Fixes one wheel's drive to a robot's side plate and closes its gear case. 50 a year.

- Datum: axle centre on the plane against the side plate; u forward, v up, z outboard.
- Side plate: M6 nuts at (−23, 127), (30, 127), (60, 108), (72, 40), with an opening round the gear case.
- Gear case, inboard: radius 42 about the axle, running 96 along a line leaning 15° forward from upright. Across and along that line it has M5 threads at (±35, 36), (±34, 86) and 4 mm dowels at (±37, 22).
- Pinion bearing 6805 (37 x 7): 57 along that line, z −1.5 to 5.5, with 0.4 of end play; its outer ring slides.
- Axle's bearing housing, from outboard: spigot 50, flange on z = 8, four M4 screws on a 62 circle in line with the case.
- Loads: 690 N at the tyre, z = 53; 1.3 kN at the pinion.
- Splashes, grit.

The plate is 8 mm, as the housing's flange asks. It is laser-cut from 6061-T6; then the fits and threads are machined, from the inner face in one set-up, so that axle bore, pinion seat and dowel holes agree.

The outline joins the side plate's four screws with straight edges and cut corners, and closes by tangents on the gear case's radius of 42, so the case is covered.

The axle bore is 50. The pinion's bearing sits in a blind pocket of 37.02, 5.9 deep: 5.5 of bearing and 0.4 of play. A relief of 34, 0.3 deeper, frees the inner ring and leaves 1.8 mm as a cover against grit. At 1.3 kN the seat carries about 1,300/(37 x 5) = 7 MPa.

Side-plate holes are 6.6 and case holes 5.5. The dowels alone locate the case. The housing's M4 threads are in the plate.

The part in FreeCAD (millimetres):

```python
"""Rear drive plate left. x points forward, y up and z inboard: z = 0 is the outer face, z = 8 the face against the side plate."""

import math
import FreeCAD as App
import Part
from FreeCAD import Vector

MODULE = 1.5
PINION_TEETH = 31
GEAR_TEETH = 45
CENTRES = MODULE * (PINION_TEETH + GEAR_TEETH) / 2
CASE_R = 42
CASE_SCREWS = [(s * x, y) for s in (1, -1) for x, y in ((35, 36), (34, 86))]
CASE_DOWELS = [(37, 22), (-37, 22)]
END_FLOAT = 0.4
STEADY, STEADY_Z, STEADY_RELIEF = (25, 37.02, 7), -1.5, 34  # the pinion's outer bearing, a 6805: bore, H7 seat, width
STEADY_FLOOR = STEADY_Z + STEADY[2] + END_FLOAT
HOUSING_SPIGOT = 50
HOUSING_PCD = 62
DRIVE_PLATE_T = 8
DOWEL_D = 4
REAR_LEAN = -15
REAR_PLATE = [(84, 26), (84, 109), (52, 139), (-34, 139)]
REAR_PLATE_SCREWS = [(-23, 127), (30, 127), (60, 108), (72, 40)]
CLEAR = {3: 3.4, 4: 4.5, 5: 5.5, 6: 6.6, 8: 9}


def polar(r, degrees):
    return Vector(r * math.cos(math.radians(degrees)), r * math.sin(math.radians(degrees)), 0)


def ring_of(r, count, start=0):
    return [tuple(polar(r, start + 360 * k / count))[:2] for k in range(count)]


def holes(points, d):
    return [Part.makeCylinder(d / 2, DRIVE_PLATE_T + 2, Vector(x, y, -1)) for x, y in points]


def drive_plate(corner_list):
    """A plate with cut corners, closed by tangents to the round end of the gear case."""
    touch = lambda p, way: polar(CASE_R, math.degrees(math.atan2(p[1], p[0]) + way * math.acos(CASE_R / math.hypot(*p))))
    first, last = touch(corner_list[0], -1), touch(corner_list[-1], 1)
    sides = Part.makePolygon([first] + [Vector(x, y, 0) for x, y in corner_list] + [last])
    round_end = Part.Arc(last, polar(CASE_R, -120), first).toShape()
    blank = Part.Face(Part.Wire(sides.Edges + [round_end])).extrude(Vector(0, 0, DRIVE_PLATE_T))
    middles = [Vector(x, y, DRIVE_PLATE_T / 2) for x, y in corner_list]
    corners = [e for e in blank.Edges if any(e.CenterOfMass.distanceToPoint(m) < 0.01 for m in middles)]
    return blank.makeFillet(5, corners)


seat, relief = STEADY[1] / 2, STEADY_RELIEF / 2
mouth, down = Vector(0, CENTRES, DRIVE_PLATE_T), Vector(0, 0, -1)
pocket = [
    Part.makeCone(seat + 0.5, seat, 0.5, mouth, down),
    Part.makeCylinder(seat, STEADY_FLOOR, mouth, down),
    Part.makeCylinder(relief, STEADY_FLOOR + 0.3, mouth, down),
]

upright = holes([(0, 0)], HOUSING_SPIGOT) + holes(REAR_PLATE_SCREWS, CLEAR[6])
leaning = (
    holes(CASE_SCREWS, CLEAR[5])
    + holes(CASE_DOWELS, DOWEL_D + 0.02)
    + holes(ring_of(HOUSING_PCD / 2, 4), 4)
    + pocket
)
for tool in leaning:
    tool.rotate(Vector(0, 0, 0), Vector(0, 0, 1), REAR_LEAN)

plate = drive_plate(REAR_PLATE)
for tool in upright + leaning:
    plate = plate.cut(tool)

result = plate.removeSplitter()
Part.show(result)
```
